- Roof over the nose of a small camera drone; 50,000 a year. Outdoors, 0 to 40 °C.
- Datum: x from the centreline, y aft, z up from the ground.
- Sits on the hull at z 55. Right half of the outline there: (14.5, -105.3), (31, -94.3), (36.5, -35.5), (23.3, -20), corners rounded. The hull's rim follows it only as far back as y -52. Behind that the front arms swing in and out under the roof, their tops at z 53.9 and their hinge clips' at 54.5, and the hull offers only a thin wall to rest on, across the back at y -21 from x -23 to 23, and at each end of it a narrow column, near x ±22, that runs forward to y -35. The battery's roof, about 65 high, continues behind y -20.
- A GPS antenna at (0, -39.5), top at z 58.4, must receive through it.
- Rotor tips pass at z 66 just over the edge near (±31, -91).
- Two upright 3 mm hinge pins at (±27.5, -41.5) end at z 56.1 and need steadying sideways.
- The hull offers pillars for 1.7 mm screws: at (±26.5, -72), seat z 53.8, driven upward; and at x ±17.5, z 51.8, front-facing screws driven from behind into faces at y -24.
- A loose trim band at the nose needs backing near y -102.

The roof has to pass GPS signals, so it is plastic: ABS, moulded, with a 1.2 mm wall. Its crown rises to 65.4 mm, level with the battery and under the rotor tips, and the upper edge is rounded by 4.5 mm.

No screw shows from above. Two bosses reach down to z 53.8 and take the upward screws. At the back two tabs, 5 mm wide, hang down in front of the battery; the screws pass through them into the hull's pillars. Their holes lie across the draw and need a side core. The cover's rear wall stands on the hull's wall, and outside each tab a 0.55 mm rib stands on the hull's column.

The hinge pins enter two wider bosses with 3.15 mm bores. They overlap by 1.1 mm, enough to keep a pin's free end from leaning. Thin ribs in two directions brace each boss. All bosses are cored up to the roof, which limits sink marks on the visible face. The ribs are 0.55 mm thick at the foot and just under 0.7 where they meet the 1.2 mm roof: 1 mm ribs would be 1.1 mm there, and about 0.7 is the most that stays unseen. The tabs are 1.4 mm thick at the roof. They are drawn downward, so they can't be thinner there than the 1.2 mm that their screws clamp, and they and the bosses still leave marks. To hide these the visible face is grained, for a matt face shows a shallow sink far less than a glossy one. The grain is VDI 3400 no. 24, about the coarsest that the sides' 1° of draft releases. The designers of the hull and the battery are asked for the same grain on the faces that adjoin this one.

A 0.55 mm rib, 20 mm wide, hangs 2.5 mm below the rim at the nose and backs the trim band. Two ribs behind it brace it: alone, it would be loaded to about 44 MPa at the roof by a 10 N push on the band, and ABS yields at about that.

The model, in CadQuery:

```python
"""Top cover."""

import math
import cadquery as cq

WALL, DRAFT, LONG_DRAFT = 1.2, 1.0, 0.6
RIM_Z = 55
HALF = 23.3
SEAM_Y = -20
COVER_PLAN = [(14.5, -105.3, 22), (31, -94.3, 8), (36.5, -35.5, 8), (HALF - 11, SEAM_Y + 12.9, 7)]  # x, y, radius
COVER_CROWN = [(-112, 60, 5), (-76, 64.1, 7), (-40, 65.4, 8.5), (-4, 64.6, 9.5)]  # y, height, fall at x = 40
COVER_EDGE = 4.5
RIB = 0.55  # the ribs' thickness at the foot; draft brings it to just under 0.7 at the roof, where more would leave sink marks
SHELL_SCREW = (1.35, 2, 3.7, 4)
COVER_SCREWS, COVER_SEAT = [(26.5, -72)], 53.8
TAB_X, TAB_Y, TAB_Z = 17.5, -22.8, 51.8  # the cover's rear screws, reached from the empty battery well
PIN_D = 3
FRONT_HINGE = (27.5, -41.5)


def lean(height, draft=DRAFT):
    return abs(height) * math.tan(math.radians(draft))


def both(half):
    """The right half of an outline or a pattern, and its mirror image."""
    return [*half, *((-x, *rest) for x, *rest in reversed(half))]


def pair(body):
    return body.union(body.mirror("YZ", (0, 0, 0)))


def outline(corners, z, inset):
    """A wire at height z through corners (x, y, radius), set in all round."""
    points = [cq.Vector(x, y, z) for x, y, _ in corners]
    bends = []
    for k, (_, _, radius) in enumerate(corners):
        come = (points[k] - points[k - 1]).normalized()
        go = (points[(k + 1) % len(points)] - points[k]).normalized()
        turn = come.getAngle(go)
        at = points[k] + cq.Vector(0, 0, 1).cross(come + go) * (inset / (1 + come.dot(go)))
        r = radius - inset
        run = r * math.tan(turn / 2)
        middle = at + (go - come).normalized() * (r * (1 / math.cos(turn / 2) - 1))
        bends.append((at - come * run, middle, at + go * run))
    edges = []
    for bend, following in zip(bends, bends[1:] + bends[:1]):
        edges.append(cq.Edge.makeThreePointArc(*bend))
        edges.append(cq.Edge.makeLine(bend[-1], following[0]))
    return cq.Wire.assembleEdges(edges)


def drafted(x0, x1, y0, y1, z0, z1, draft=LONG_DRAFT):
    """An oblong drawn from z0 to z1, narrowing as it goes; a negative draft widens it."""
    w, h, inset = x1 - x0, y1 - y0, lean(z1 - z0, draft)
    return (
        cq.Workplane("XY", origin=((x0 + x1) / 2, (y0 + y1) / 2, z0))
        .rect(w, h)
        .workplane(offset=z1 - z0)
        .rect(w - 2 * inset, h - 2 * inset)
        .loft(ruled=True)
    )


def pegs(places, d, z0, z1, draft=DRAFT):
    """Round bosses or core pins, d across at z0, narrowing toward z1."""
    (low, r_low), (high, r_high) = sorted([(z0, d / 2), (z1, d / 2 - lean(z1 - z0, draft))])
    cones = [
        cq.Solid.makeCone(r_low, r_high, high - low, cq.Vector(x, y, low), cq.Vector(0, 0, 1))
        for x, y in places
    ]
    return cq.Workplane(obj=cq.Compound.makeCompound(cones))


def crown(rows, inset=0):
    """All that lies under a doubly curved roof."""
    ribs = []
    for y, top, fall in rows:
        left, right = cq.Vector(-40, y, top - fall - inset), cq.Vector(40, y, top - fall - inset)
        low_right, low_left = cq.Vector(40, y, 20), cq.Vector(-40, y, 20)
        ribs.append(cq.Wire.assembleEdges([
            cq.Edge.makeThreePointArc(left, cq.Vector(0, y, top - inset), right),
            cq.Edge.makeLine(right, low_right),
            cq.Edge.makeLine(low_right, low_left),
            cq.Edge.makeLine(low_left, left),
        ]))
    return cq.Workplane(obj=cq.Solid.makeLoft(ribs))


def cover_body(inset=0):
    """A plan with drafted sides under a crown, the upper edge rounded."""
    plan = both(COVER_PLAN)
    sides = cq.Solid.makeLoft(
        [outline(plan, RIM_Z - 12, inset - lean(12)), outline(plan, 70, inset + lean(70 - RIM_Z))],
        True,
    )
    room = drafted(-50, 50, -120, SEAM_Y - 0.2 - inset, RIM_Z - inset, 70, DRAFT)
    return (
        cq.Workplane(obj=sides)
        .intersect(crown(COVER_CROWN, inset))
        .faces(">Z")
        .edges()
        .fillet(COVER_EDGE - inset)
        .intersect(room)
    )


TAB = (TAB_X - 2.5, TAB_X + 2.5, TAB_Y - WALL, TAB_Y + 0.06)
BEZEL_RIB = (-10, 10, -101.9 - RIB / 2, -101.9 + RIB / 2)

pilot, clearance, _, boss = SHELL_SCREW
screws, hinges = both(COVER_SCREWS), both([FRONT_HINGE])
hinge_x, hinge_y = FRONT_HINGE

hollow = cover_body(WALL)
cover = cover_body().cut(hollow)  # grained outside, VDI 3400 no. 24

ribs = (
    drafted(hinge_x, hinge_x + 10, hinge_y - RIB / 2, hinge_y + RIB / 2, RIM_Z + 0.5, 68, -LONG_DRAFT)
    .union(drafted(hinge_x - RIB / 2, hinge_x + RIB / 2, hinge_y - 8, hinge_y, RIM_Z + 0.5, 68, -LONG_DRAFT))
    .union(drafted(*TAB, RIM_Z, 68, -LONG_DRAFT))
    .union(drafted(HALF - 1.4, HALF - 1.4 + RIB, -36.5, SEAM_Y - 0.9, RIM_Z, 68, -LONG_DRAFT))
    .union(drafted(6 - RIB / 2, 6 + RIB / 2, -101.9, -96, RIM_Z + 0.5, 68, -LONG_DRAFT))  # brace the rib behind the bezel
)
inside = (
    pegs(screws, boss - 0.2, RIM_Z, 68, -DRAFT)
    .union(pegs(hinges, PIN_D + 2.4, RIM_Z, 68, -DRAFT))
    .union(pair(ribs))
    .union(drafted(*BEZEL_RIB, RIM_Z, 68, -LONG_DRAFT))
    .intersect(cover_body(WALL / 2))
)
cover = cover.union(inside)

cover = cover.union(pegs(screws, boss - 0.2, RIM_Z, COVER_SEAT))
cover = cover.union(pair(drafted(*TAB, RIM_Z, TAB_Z - 2.4)))
tab_holes = (
    cq.Workplane("XZ", origin=(0, TAB_Y + 0.3, 0))
    .pushPoints([(TAB_X, TAB_Z), (-TAB_X, TAB_Z)])
    .circle(clearance / 2)
    .extrude(WALL + 0.6)
)
cover = cover.cut(tab_holes)
cover = cover.union(drafted(*BEZEL_RIB, RIM_Z, RIM_Z - 2.5))  # backs the bezel

# the bosses are cored up to the wall; the wide ones steady the hinge pins
cores = (
    pegs(screws, pilot + 0.05, COVER_SEAT, 68, LONG_DRAFT)
    .union(pegs(hinges, PIN_D + 0.15, RIM_Z, 68, LONG_DRAFT))
    .intersect(hollow)
)
result = cover.cut(cores)
```
